Fingers and grinding dust must stay out of the rack drive on a travelling robot carriage. Design the guard for the pinion's open side; a separate flat plate closes the back at y = -87. It moves with the carriage. 300 a year.

Datum: the pinion's upright axis, y positive away from the rack, z = 0 at the rack's underside. The pinion is 78 across its tips and, with its end washer, spans z = -7 to 57. The rack lies from y = -62 to -33 and is 29 high. The bar that carries it reaches y = -27, from z = -25 to 0, with a shoulder behind the rack up to z = 5. A ball guide's near side is at y = -95; its track reaches y = -82 and z = 25. On the open side an energy chain passes at y = 152.

Above is the drive plate, z = 109 to 129. Its outer edge is at y = 93 and has two M6 threads at x = ±60, z = 119. The guard must come off without disturbing the drive.

I make it a tray that slides on from the open side: front, floor and two side walls from one 2 mm S235 blank, laser-cut, bent and powder-coated. The front rises past the side walls and lies against the drive plate's edge, where two M6 screws hold it.

The floor is at z = -14 to -12, 5 mm under the washer, and stops at y = -24, 3 mm short of the rack bar. The side walls can't stop there, or the mesh would be open from both ends. Above the rack they run on as wings to y = -85, with their lower edges at z = 32. That is 3 mm over the rack, and they end 2 mm from the back plate.

The ends set the guard's width. Between rack and track an opening 20 mm wide and 32 mm high stays under each wing, and ISO 13857 asks for 120 mm from there to where pinion and rack run together. A guard 230 mm wide would leave only about 98 mm. So I make it 290 mm wide, which gives 127 mm and still fits under the 340 mm drive plate. I ask the back plate's designer to widen that plate from 230 to 290 mm too. The pinion's oil line comes in under one wing, and I ask its designer to let it dip 30 mm further out. Dust would get in there too, and through a gap 9 mm wide between each side wall's end and the rack's teeth. For fingers that gap is far enough out: 124 mm, where 80 mm is asked. So each wing also carries a strip brush along its whole inside, held by two M4 screws with lock nuts, with bristles down to the rack's top and, in front of the rack and behind it, down to z = 0.

The guard is 290 mm wide. The side walls end 2 mm below the drive plate, so nothing binds when it is pulled off, and the bristles bend over the rack. But the energy chain leaves only 57 mm in front of the guard, and the wings need 124 mm to clear the pinion. So the chain's moving end must first be unscrewed and swung aside; the drive stays as it is. The floor stands 5.7 mm clear of both side walls along its whole length, which lets the three bends be made without tearing. Only a fingertip enters there, 100 mm from the pinion.

The model, in FreeCAD, without the strip brushes, which are bought:

```python
"""Pinion guard. Here y = 0 is the drive plate's outer edge (the brief's y = 93), and z = 0 lies 212 below the rack's underside."""

import math
import FreeCAD as App
import Part
from FreeCAD import Vector


def polar(radius, angle, centre=(0, 0)):
    return centre[0] + radius * math.cos(math.radians(angle)), centre[1] + radius * math.sin(math.radians(angle))


def grid(us, vs):
    return [(u, v) for u in us for v in vs]


CLEAR = {3: 3.4, 4: 4.5, 5: 5.5, 6: 6.6, 8: 9, 10: 11, 12: 13.5, 16: 18}
FOOT_PLATE = (160, (-600, 720), 12)
BEAM = (100, 200, 6)
TRACK = (60, 20)
BEAM_TOP = FOOT_PLATE[2] + BEAM[1]
GUIDE_FOOT = BEAM_TOP + TRACK[1]
BLOCK = (110, 100, 48)
SADDLE, SADDLE_FOOT, DECK_SEAT = (90, 110, 141), GUIDE_FOOT + BLOCK[2], 1  # saddles and hangers stand on seats milled into the deck
DECK_FOOT = SADDLE_FOOT + SADDLE[2] - DECK_SEAT
RACK_SIZE = 29
HANGER = (40, 160, 80)
DRIVE_TOP = DECK_FOOT + DECK_SEAT - HANGER[2]
DRIVE_FOOT = DRIVE_TOP - 20
PINION_GUARD, GUARD_SCREWS = (290, 117, BEAM_TOP - 14, 2), grid((-60, 60), [DRIVE_TOP - 10])  # width, depth, underside, sheet
GUARD_WING = (61, BEAM_TOP + RACK_SIZE + 3)  # its sides reach so far over the rack, from this height
BRUSH_SCREWS = grid((-165, -130), [GUARD_WING[1] + 12])  # hold a strip brush inside each wing


def spot(way, level, u=0, v=0):
    return Vector(*{"X": (level, u, v), "Y": (u, level, v), "Z": (u, v, level)}[way])


def block(x0, x1, y0, y1, z0, z1):
    return Part.makeBox(x1 - x0, y1 - y0, z1 - z0, Vector(x0, y0, z0))


def bend(way, low, high, centre, start, radius, thickness):
    """A quarter bend that runs along way from low to high, round centre from the angle start."""
    inner, outer = ([spot(way, low, *polar(r, start + a, centre)) for a in (0, 45, 90)] for r in (radius, radius + thickness))
    edges = [
        Part.Arc(*inner).toShape(),
        Part.LineSegment(inner[2], outer[2]).toShape(),
        Part.Arc(*outer[::-1]).toShape(),
        Part.LineSegment(outer[0], inner[0]).toShape(),
    ]
    return Part.Face(Part.Wire(edges)).extrude(spot(way, high - low))


width, depth, foot, t = PINION_GUARD
flat, low, high = width / 2 - 2 * t, foot + 3 * t, DRIVE_FOOT - t
sheets = [
    block(t - flat, flat - t, 0, t, foot + 2 * t, DRIVE_TOP - t),
    block(-flat, flat, 0, t, low, high),
    bend("X", t - flat, flat - t, (-t, foot + 2 * t), -90, t, t),
    block(t - flat, flat - t, -depth, -t, foot, foot + t),
]
for side, start in ((1, 0), (-1, 90)):
    x0, x1 = sorted((side * (flat + t), side * width / 2))
    sheets.append(bend("Z", low, high, (side * flat, -t), start, t, t))
    sheets.append(block(x0, x1, -depth, -t, low, high))
    sheets.append(block(x0, x1, -depth - GUARD_WING[0], -depth, GUARD_WING[1], high))
part = sheets[0].multiFuse(sheets[1:]).removeSplitter()

holes = [Part.makeCylinder(CLEAR[6] / 2, t, spot("Y", 0, *p), spot("Y", 1)) for p in GUARD_SCREWS]
holes += [Part.makeCylinder(CLEAR[4] / 2, width, spot("X", -width / 2, *p), spot("X", 1)) for p in BRUSH_SCREWS]  # through both wings

result = part.cut(holes)
Part.show(result)
```
